A toy robot's chest has a U-shaped window lit from behind. This part fills it and spreads the light.

Datum: x from the middle, z above the floor, depth forward from the body's seam plane.
- Window, right half, corners (x, z, radius): (13.5, 99, 22), (24, 112, 12), (31.8, 115.5, 5), (30, 130, 14), (25, 135.8, 8), (16.5, 135.2, 8), (9.5, 120.2, 12). It is 0.25 mm larger all round and narrows forward by 1.2°.
- The chest's curved skin, supplied as a surface, is about 34 mm deep at mid-height.
- Four bosses end at depth 22.5, for 2 x 6 mm tapping screws: (0, 124.6), (0, 95.2), (±27.5, 108.5).
- Three LEDs at (±22, 126) and (0, 108), on a board whose face is at depth 13.6.
- A child's 30 N push from outside.
- 200,000 a year.

It must pass light and take a thumb's push, so I mould it in light-diffusing red polycarbonate, which is tougher than acrylic. It goes in from behind. Its sides have the window's 1.2° draft and stand about 0.15 mm clear of it.

The face follows the chest and stands 1.8 mm proud, with its edge rounded by 1.5 mm. A 1.2 mm flange reaches about 1 mm past the outline, so the lens cannot come out forwards. Four ears, 2 mm thick, meet the bosses; a central 30 N push loads each screw with about 7.5 N.

A solid lens would be over 14 mm thick in the middle and would sink in cooling, so I hollow it to a face and sides about 1.4 mm thick. Three LEDs would show as three spots. A row of 54 beads, 2 mm across and 0.4 mm high, runs 3.4 mm inside the rim, but scatters only the light that meets it. Every bead stands about 5 mm or more to the side of the nearest LED, and the face in front of the LEDs is smooth, so in a clear grade the three spots would still show. I therefore chose the diffusing grade, in which the whole 1.4 mm face scatters; the beads stay as a faint pattern along the rim.

Neighbouring LEDs are 28 mm apart. The inside of the face lies about 20 mm in front of the board midway between them, but only 17.5 mm at the upper two. Midway, each LED gives about a third of the light that an upper one throws straight ahead, and both together about two thirds, so the spots run into one glow, which stays softly brighter in front of the upper two. That holds for LEDs with the usual 120° beam, which I ask of the board's designer. The diffusing grade costs some brightness.

CAD program (FreeCAD, mm):

```python
"""Chest lens, of light-diffusing red polycarbonate."""

import math
import FreeCAD as App
import Part
from FreeCAD import Vector

THIN = 1.2
DRAFT = 1.0
CHEST = [(88, 38.6, 33.4, 0.83), (97, 38.8, 34.2, 0.83), (104, 39.4, 34.3, 0.82), (109, 41.2, 34.2, 0.8), (115, 42.3, 33.8, 0.8), (123, 42.6, 32.8, 0.8),
         (130, 41.8, 31.4, 0.8), (137, 39.8, 29.2, 0.8), (143, 36, 26, 0.8), (147, 30.5, 21.5, 0.8), (150, 23, 16, 0.8)]
CHEST_LENS = [(13.5, 99, 22), (24, 112, 12), (31.8, 115.5, 5), (30, 130, 14), (25, 135.8, 8), (16.5, 135.2, 8), (9.5, 120.2, 12)]
BEAD_D = 2
BEAD_RISE = 0.4
CHEST_BEADS = (3.4, 54)
SMALL = (2, 6, 3.8, 1.55, 2.2, 4.2)
LENS_SEAT, LENS_RISE, LENS_EAR, LENS_SCREWS = 22.5, 1.8, 2, [(0, 124.6), (0, 95.2), (27.5, 108.5), (-27.5, 108.5)]
X, Y, Z = Vector(1, 0, 0), Vector(0, 1, 0), Vector(0, 0, 1)
FRONT = (X, Z, -Y)
UP = (X, Y, Z)


def spot(frame, u, v, w):
    return frame[0] * u + frame[1] * v + frame[2] * w


def twin(half):
    """A symmetric outline from its right half."""
    return [*half, *((-u, *rest) for u, *rest in reversed(half))]


def oblong(u0, u1, v0, v1, r=0):
    return [(u0, v0, r), (u1, v0, r), (u1, v1, r), (u0, v1, r)]


def outline(corners, frame, w=0, grow=0):
    """A closed wire through corners (u, v, radius), offset outward by grow."""
    points = [Vector(c[0], c[1], 0) for c in corners]
    hand = math.copysign(1, sum(a.cross(b).z for a, b in zip(points, points[1:] + points[:1])))
    bends = []
    for k, (p, corner) in enumerate(zip(points, corners)):
        come, go = p - points[k - 1], points[(k + 1) % len(points)] - p
        a, b = Vector(come).normalize(), Vector(go).normalize()
        half_turn = math.atan2(a.cross(b).z, a.dot(b)) * hand / 2
        out = (a + b).cross(Z).normalize() * hand
        p = p + out * (grow / math.cos(half_turn))
        r = min(corner[2], 0.48 * min(come.Length, go.Length) / abs(math.tan(half_turn))) if corner[2:] and corner[2] else 0
        r = r and max(r + grow * math.copysign(1, half_turn), 0.2)
        reach, sag = r * abs(math.tan(half_turn)), math.copysign(r / math.cos(half_turn) - r, half_turn)
        bends.append([spot(frame, q.x, q.y, w) for q in ([p - a * reach, p - out * sag, p + b * reach] if r else [p])])
    edges = []
    for bend, following in zip(bends, bends[1:] + bends[:1]):
        if len(bend) > 1:
            edges.append(Part.Arc(*bend).toShape())
        edges.append(Part.LineSegment(bend[-1], following[0]).toShape())
    return Part.Wire(edges)


def prism(corners, frame, w0, w1, grow=0, draft=0):
    """An outline drawn from depth w0 to w1; with draft it narrows on the way."""
    start = outline(corners, frame, w0, grow)
    if not draft:
        return Part.Face(start).extrude(frame[2] * (w1 - w0))
    end = outline(corners, frame, w1, grow - abs(w1 - w0) * math.tan(math.radians(draft)))
    return Part.makeLoft([start, end], True, True)


def peg(frame, at, d, w0, w1):
    """A round pin or hole, d across, from depth w0 to w1."""
    pin = Part.makeCylinder(d / 2, w1 - w0)
    turn = App.Rotation(frame[0] * 0.6 + frame[1] * 0.8, Vector(), frame[2], "ZXY")
    pin.Placement = App.Placement(spot(frame, *at, w0), turn)
    return pin


def rounded(solid, way, r):
    """The solid with the edges of its furthest face along way rounded. Cut from a piece, it leaves round inside corners."""
    return solid.makeFillet(r, max(solid.Faces, key=lambda f: f.CenterOfMass.dot(way)).Edges)


def between(rows, s):
    """The row at s, on curves through the given rows that never overshoot them."""
    k = max(0, min(len(rows) - 2, sum(r[0] <= s for r in rows) - 1))
    rate = lambda i, c: (rows[i + 1][c] - rows[i][c]) / (rows[i + 1][0] - rows[i][0])
    h = rows[k + 1][0] - rows[k][0]
    t, row = (s - rows[k][0]) / h, [s]
    for c in range(1, len(rows[0])):
        pairs = [(rate(max(i - 1, 0), c), rate(min(i, len(rows) - 2), c)) for i in (k, k + 1)]
        p, q = (2 * a * b / (a + b) if a * b > 0 else 0 for a, b in pairs)
        row.append((1 + 2 * t) * (1 - t) ** 2 * rows[k][c] + t * (1 - t) ** 2 * h * p + t * t * (3 - 2 * t) * rows[k + 1][c] + t * t * (t - 1) * h * q)
    return row


def stations(rows, inset, inward):
    """Evenly spaced rows of the surface that lies inset inside the given one. inward: the sign by which each size moves."""
    first, last = rows[0][0], rows[-1][0]
    fine = [between(rows, first + (last - first) * k / 200) for k in range(201)]
    if inset:
        slope = lambda k, c: (fine[min(k + 1, 200)][c] - fine[max(k - 1, 0)][c]) / (fine[min(k + 1, 200)][0] - fine[max(k - 1, 0)][0])
        curves = []
        for c, sign in enumerate(inward, 1):
            curve = []
            for k, row in enumerate(fine):
                step = sign * inset / math.hypot(1, slope(k, c))
                if not curve or row[0] - step * slope(k, c) > curve[-1][0] + 0.05:
                    curve.append((row[0] - step * slope(k, c), row[c] + step))
            curves.append(curve)
        first, last = max(first + inset / 2, *(c[0][0] for c in curves)), min(last - inset / 2, *(c[-1][0] for c in curves))
        fine = [[s := first + (last - first) * k / 100, *(between(c, s)[1] for c in curves), between(rows, s)[-1]] for k in range(101)]
    run = [0]
    for a, b in zip(fine, fine[1:]):
        run.append(run[-1] + math.hypot(b[0] - a[0], max(abs(q - p) for p, q in zip(a[1:-1], b[1:-1]))))
    count = 2 if len(rows) == 2 else 13
    return [between([(r, *row) for r, row in zip(run, fine)], run[-1] * k / (count - 1))[1:] for k in range(count)]


def hull(rows, frame, inset=0):
    """Half a sculpted body, lofted through rows (v, u0, u1, depth, fullness). It leans in by the draft, and runs on a little past its seam."""
    sections = []
    for v, u0, u1, depth, full in stations(rows, inset, (1, -1, -1)):
        middle, half, rise = (u0 + u1) / 2, (u1 - u0) / 2, full * depth
        side = [(half - w * math.tan(math.radians(DRAFT)), w) for w in (-0.6 * rise, -0.4 * rise, -0.2 * rise, rise)] + [(full * half, depth)]
        poles = [spot(frame, middle + u, v, w) for u, w in twin(side)]
        curve = Part.BSplineCurve()
        curve.buildFromPolesMultsKnots(poles, [4, 2, 2, 2, 4], [0, 0.2, 1.2, 2.2, 2.4], False, 3)
        sections.append(Part.Wire([curve.toShape(), Part.LineSegment(poles[-1], poles[0]).toShape()]))
    return Part.makeLoft(sections, True, False, False, 8)


def centred(rows):
    return [(v, -half, half, depth, full) for v, half, depth, full in rows]


def chest(frame, inset):
    return hull(centred(CHEST), frame, inset)


def beaded(room, ceiling, places, r):
    """A lens's hollow under ceiling(inset), with its corner rounded, less the beads that scatter its light."""
    bead_ceiling = ceiling(BEAD_RISE)
    beads = [peg(FRONT, at, BEAD_D, 20, 42).cut(bead_ceiling) for at in places]
    return rounded(room.common(ceiling(0)), -Y, r).cut(beads)


lens, (margin, count) = twin(CHEST_LENS), CHEST_BEADS
row = outline(lens, UP, 0, -margin)
places = [(p.x, p.y) for p in row.discretize(Number=count + 1)[:count]]

part = rounded(chest(FRONT, -LENS_RISE).common(prism(lens, FRONT, LENS_SEAT, 40, 0.1, 1.2)), -Y, 1.5)
part = part.fuse(prism(lens, FRONT, LENS_SEAT - THIN, LENS_SEAT, 1, 2)).removeSplitter()
for x, z in LENS_SCREWS:
    z0, z1 = sorted((z + math.copysign(2.5, z - 110), z - math.copysign(7, z - 110)))
    part = part.fuse(prism(oblong(x - 2.5, x + 2.5, z0, z1, 2), FRONT, LENS_SEAT - LENS_EAR, LENS_SEAT)).removeSplitter()
part = part.cut(beaded(prism(lens, FRONT, LENS_SEAT - 3, 40, -1.2, 1.2), lambda inset: chest(FRONT, 1.4 - LENS_RISE + inset), places, 0.7))
part = part.cut([peg(FRONT, at, SMALL[4], 15, 30) for at in LENS_SCREWS])

result = part
Part.show(result)
```
